Design the socket that holds a bought swivel castor at each corner of a couch base, 120 a year. The castor has a plain stem, 22 mm in diameter and 80 mm long, above a 38 mm shoulder that must take the weight; its wheel trails 40 mm behind the stem. A 60 mm high, 30 mm wide steel tube is welded to one side of the socket, from 40 to 100 mm above the shoulder, and nothing may stand above the tube. The castor must not drop out when the couch is lifted, yet be replaceable with a hand tool. Up to 1.7 kN rests on one castor.

The stem needs a long, close bore and the tube needs something to weld to, so this is a turned S355 post, 35 mm in diameter and 100 mm high. The 22 mm bore is 83 mm deep. Those 3 mm beyond the stem make sure that the castor's shoulder meets the lower face and the stem's tip never carries the weight. The top stays closed.

The trailing wheel bends the post with 1.7 kN x 40 mm = 68 N m. Below the weld the ring of 35 by 22 mm has a section modulus of 3,550 mm³, so it sees 19 MPa. An M8 cross hole 74 mm up, on the side away from the tube, takes a set screw that grips the stem. A 1 mm chamfer at the mouth guides the stem in.

CAD program (FreeCAD, mm):

```python
"""Castor post."""

import math
import FreeCAD as App
import Part
from FreeCAD import Vector

STEM_D, STEM_L = 22, 80
POST_D, POST_H, POST_SCREW = 35, 100, 74


def polar(length, angle, about=(0, 0)):
    return about[0] + length * math.cos(math.radians(angle)), about[1] + length * math.sin(math.radians(angle))


def slant(a, b):
    return math.degrees(math.atan2(b[1] - a[1], b[0] - a[0]))


def chamfered(points):
    """A turned section (radius, z); a third number chamfers that corner."""
    out = []
    for k, point in enumerate(points):
        if len(point) == 2:
            out.append(tuple(point))
        else:
            out += [polar(point[2], slant(point, other), point) for other in (points[k - 1], points[(k + 1) % len(points)])]
    return out


def turned(section):
    corners = [Vector(r, 0, z) for r, z in chamfered(section)]
    face = Part.Face(Part.makePolygon(corners + corners[:1]))
    return face.revolve(Vector(0, 0, 0), Vector(0, 0, 1), 360)


CASTOR_POST = [(STEM_D / 2, 0, 1), (POST_D / 2, 0, 0.5), (POST_D / 2, POST_H, 2), (0, POST_H), (0, STEM_L + 3), (STEM_D / 2, STEM_L + 3)]

post = turned(CASTOR_POST)
screw_hole = Part.makeCylinder(8 / 2, POST_D / 2 + 1, Vector(POST_D / 2 + 1, 0, POST_SCREW), Vector(-1, 0, 0))

result = post.cut(screw_hole)
Part.show(result)
```
